Please design the base of a small linear slide, 1,500 a year. It carries a ball rail and an upright piece at each end, and bolts to a customer's flat plate with M3 cap screws from above.

Measure from the tip end, the centreline and the underside. The rail is 15 wide and runs from 0.5 to 283.5; its M4 threads, 8 deep from below, start at 22 and repeat every 40, seven in all. Its ball block is 32 wide and runs 4 above the rail's seat, over ribs and screw heads alike. The tip piece covers 0 to 10, with M4 threads at 5. The motor piece covers 269 to 284, with M4 threads at 276.5. Both pieces are 42 wide, with threads at ±15 and 7.3 deep. Each has a notch that fits over the rail and lines the piece up sideways. Their inner faces must be located 259 apart, and one rail flank, 7.5 left of the centreline as seen from the tip end, is the datum for everything.

The load is 300 N down and 110 N along. No screw may stand below the underside. Keep it under 0.4 kg; use is dry and indoors.

A steel plate of this area would pass 0.4 kg at about 4 mm thick, too thin to sink M4 heads and still hold the rail. I use 6061 aluminium, 284 × 42 × 8 mm, at about 253 g.

Two ribs, 3 wide and 2 high, form a 15.1 mm channel. The rail bears on one rib and the 0.1 mm of play lies at the other. The ribs are 259 mm long, so their ends also locate the two end pieces. Channel, seats and rib ends are milled in one set-up, which keeps them true to each other.

From below, 8 mm counterbores 4.2 deep hide the M4 heads and leave 3.8 mm to clamp. An M4 × 10 screw then enters its thread by 6.2 mm, short of the 7.3 available. Fourteen M3 holes, on a 40 × 32 mm grid outside the ribs, have 3 mm counterbores on top and leave 5 mm under each head.

The part in CadQuery (millimetres):

```python
"""Base."""

import cadquery as cq

CLEAR = {2: 2.2, 2.5: 2.9, 3: 3.4, 4: 4.5}
HEAD_BORE = {2.5: 5, 3: 6, 4: 8}
EDGE = 0.3                                  # broken edges and lead-ins
BASE_L, WIDTH, BASE_T = 284, 42, 8
HOLE_PITCH, HOLE_COUNT, MOUNT_SPAN = 40, 7, 32
MOUNT_D, MOUNT_SINK = 3.5, 3                # for M3 cap screws
FOOT_SPAN, HEAD_SINK = 30, 4.2
RIB_W, RIB_H = 3, 2                         # the rail bears on one of two ribs, whose ends stop the end pieces
RAIL_W = 15
RAIL_PLAY = 0.1
NOTCH_W = RAIL_W + RAIL_PLAY
NOTCH_SHIFT = RAIL_PLAY / 2                         # all the play lies at the other flank
END_T = 10
BRACKET_T = 15
BRACKET_X = BASE_L - BRACKET_T


def pair(span, middle=0):
    return [middle - span / 2, middle + span / 2]


ROWS = [BASE_L / 2 + HOLE_PITCH * (i - (HOLE_COUNT - 1) / 2) for i in range(HOLE_COUNT)]
MOUNT_HOLES = [(x, y) for x in ROWS for y in pair(MOUNT_SPAN)]
RAIL_HOLES = [(x, 0) for x in ROWS]
FOOT_HOLES = [(x, y) for x in (END_T / 2, BASE_L - BRACKET_T / 2) for y in pair(FOOT_SPAN)]
RIBS = [(END_T, y) for y in pair(NOTCH_W + RIB_W, -NOTCH_SHIFT)]

TOP = cq.Workplane("XY", origin=(0, 0, BASE_T))
UNDERSIDE = cq.Workplane(cq.Plane(origin=(0, 0, 0), xDir=(1, 0, 0), normal=(0, 0, -1)))

base = (
    cq.Workplane("XY")
    .box(BASE_L, WIDTH, BASE_T, centered=(False, True, False))
    .faces("|Z").edges().chamfer(EDGE)
)
ribs = (
    TOP.pushPoints(RIBS)
    .box(BRACKET_X - END_T, RIB_W, RIB_H, centered=(False, True, False))
    .faces(">Z").edges().chamfer(EDGE)
)
base = (
    base.union(ribs)
    .copyWorkplane(TOP)
    .pushPoints(MOUNT_HOLES)
    .cboreHole(MOUNT_D, HEAD_BORE[3], MOUNT_SINK)
    .copyWorkplane(UNDERSIDE)
    .pushPoints(RAIL_HOLES + FOOT_HOLES)
    .cboreHole(CLEAR[4], HEAD_BORE[4], HEAD_SINK)
)

result = base
```
